In a 12-channel electronic pipette the pistons hang by their heads from one bar, and this part presses six of the heads onto it without end play, yet leaves each piston free to centre itself in its bore. Measured from the middle of the bar's top face, the piston axes stand at x = 4.5 to 49.5 mm, 9 mm apart on y = 0, their heads rise to z = 1.6 mm with a flat 1.2 mm across, and a rail from x = 2.5 to 51 mm and y = 2.6 to 6 mm, z = 1.35 mm high, offers a seat that may be drilled between the pistons. A pushrod fills the middle to x = 2.2 mm, a wall stands at y = 6.7 mm and a beam at z = 4.5 mm; each piston's seal drags with up to 0.5 N, everything is steamed at 121 °C for 20 minutes, and 6,000 pieces are needed a year.

Six heads need a light, separate push each, so I make a comb with six fingers, stamped from hard 301 strip, which is springy and withstands the steam. It stays flat: the heads stand 1.6 - 1.35 = 0.25 mm above the rail and bend the fingers up by that much.

A finger is 3.4 mm wide and 0.15 mm thick. From the screw line to the near edge of the head's flat is 3.6 mm, so it presses with about 3 x 190,000 x 0.00096 x 0.25 / 3.6³ = 2.9 N, somewhat less as the spine twists, against 0.5 N of drag. The bending stress is at most 2.9 x 3.6 / (3.4 x 0.15² / 6) = 820 MPa. Strip of 0.3 mm would double that.

Three 2.4 mm holes for 2.2 mm screws lie midway between fingers, so each screw serves the two beside it. The spine is 4.2 mm wide, like the screw heads, and clears the wall by 0.4 mm. Corners are rounded to 0.5 mm.

The model, in build123d:

```python
"""Spring clip. Six fingers, flat as stamped, that the piston heads bend up by 0.25 mm.
Its underside is z = 0 and lies on the rail, 1.35 mm above the bar's top face; x and y count from the bar's middle"""

from build123d import *

CUT = Mode.SUBTRACT
CLEAR = 2.5
CHANNELS, PITCH = 12, 9
CHANNEL_X = [(i - (CHANNELS - 1) / 2) * PITCH for i in range(CHANNELS)]
CLIP_T = 0.15
CLIP_Y = 4.2
CLIP_W = 4.2
CLIP_R = 0.5
FINGER_W = 3.4
CLIP_SCREW_X = (PITCH, 3 * PITCH, 5 * PITCH)


def clip_outline():
    root, back, half = CLIP_Y - CLIP_W / 2, CLIP_Y + CLIP_W / 2, FINGER_W / 2
    comb = [p for x in CHANNEL_X[CHANNELS // 2:] for p in ((x - half, root), (x - half, -1), (x + half, -1), (x + half, root))]
    return [(comb[0][0], back), *comb[1:-1], (comb[-1][0], back)]


with BuildPart() as clip:
    with BuildSketch() as comb:
        Polygon(*clip_outline(), align=None)
        fillet(comb.vertices(), CLIP_R)
        with Locations([(x, CLIP_Y) for x in CLIP_SCREW_X]):
            Circle(CLEAR / 2 - 0.05, mode=CUT)
    extrude(amount=CLIP_T)

result = clip.part
```
